This ballast plate lies at each side of a truck's nose, between a lower and an upper stack; 120 a year, at least 27 kg each. Datum is the front tie rod, x backward, y outward. The M20 rods stand at x = 0 and 210.

Inboard, a drive plate ends at y = -109. Its screw heads rise 48 mm above the lower stack, and the upper stack, which rests on your plate, overhangs them. The side wall is at y = 84, and small rests welded to it higher up reach in to y = 78; a bulkhead is at x = 284. The nose door's inside is at x = -197 as far as y = 10, then slants to x = -135 at y = 90. The plate is lowered past a post at x = -65 to -57 that reaches in to y = 54. Three leads, 23 mm across together, rise at x = -120, y = -73 and must be kept in place. A hoist sets the plate down. Dry hall.

The screw heads ask for more than 48 mm, so I take 50 mm plate, flame-cut from S235. A casting would need a pattern and weigh less in the same room.

The outline follows its neighbours. The inner edge at y = -103 clears the drive plate by 6 mm. The wide part reaches y = 75, which passes the wall's rests with 3 mm to spare. Ahead of x = -52 it narrows to y = 46, which passes the post with 8 mm to spare, and the front corner is cut off along the door's slant. The nose runs forward to x = -185, where ballast has its longest lever. The plate weighs about 30 kg.

Rod holes are 24 mm, loose enough for flame-cut work and for lowering over M20 rods. A 30 mm hole holds the three leads.

An M12 thread for a lifting eye sits over the centre of gravity, so the plate hangs level. It is tapped from both faces, because the plate is turned over for the other side.

The model, in OpenSCAD:

```openscad
// Middle counterweight.

$fn = 96;

CABLE_PORT_NOSE = [-1010, 262];
WEIGHT_T = 50;
WEIGHT_NOSE = [[-1075, 345], [-1048, 381]];
WEIGHT_BACK = -615;
WEIGHT_Y = 410;
MIDDLE_WEIGHT_Y = 232;
UPPER_WEIGHT_X = -942;
CHASE_HOLE = 30;
LIFTING_EYE = [-835, 317];  // over the plate's centre of gravity
EYE_THREAD = [12, 22];  // diameter, depth
RODS = [-890, -680];
ROD_Y = 335;
ROD_HOLE = 24;
PITCH = 1.75;
INNER_R = 8;
OUTER_R = 15;
eps = 0.01;

function arc(centre, r, from, to, steps = $fn / 4) =
    [for (i = [0:steps]) let (a = from + (to - from) * i / steps) centre + r * [cos(a), sin(a)]];

// Its nose is narrower, to pass the post on the way in.
module weight_outline(inner_y) {
    nose_y = WEIGHT_NOSE[1][1];
    polygon(concat(
        [[WEIGHT_NOSE[0][0], inner_y]],
        WEIGHT_NOSE,
        arc([UPPER_WEIGHT_X - INNER_R, nose_y + INNER_R], INNER_R, -90, 0),
        arc([UPPER_WEIGHT_X + OUTER_R, WEIGHT_Y - OUTER_R], OUTER_R, 180, 90),
        arc([WEIGHT_BACK - OUTER_R, WEIGHT_Y - OUTER_R], OUTER_R, 90, 0),
        [[WEIGHT_BACK, inner_y]]
    ));
}

// For a lifting eye in both faces; the tap drill goes through.
module eye_holes() {
    eye = EYE_THREAD[0];
    deep = EYE_THREAD[1];
    translate(LIFTING_EYE) {
        cylinder(d = eye - PITCH, h = WEIGHT_T + 2 * eps, center = true);
        for (s = [0, 1])
            mirror([0, 0, s])
                translate([0, 0, WEIGHT_T / 2 - deep])
                    cylinder(d = eye, h = deep + eps);
    }
}

// Lies beside the drive plate; the hole in its nose keeps the three leads in place.
// The brief's datum, the front tie rod, stands at x = -890, y = 335 here; z = 0 is at half the plate's thickness.
module middle_counterweight() {
    difference() {
        linear_extrude(height = WEIGHT_T, center = true)
            difference() {
                weight_outline(MIDDLE_WEIGHT_Y);
                translate(CABLE_PORT_NOSE)
                    circle(d = CHASE_HOLE);
                for (x = RODS)
                    translate([x, ROD_Y])
                        circle(d = ROD_HOLE);
            }
        eye_holes();
    }
}

middle_counterweight();
```
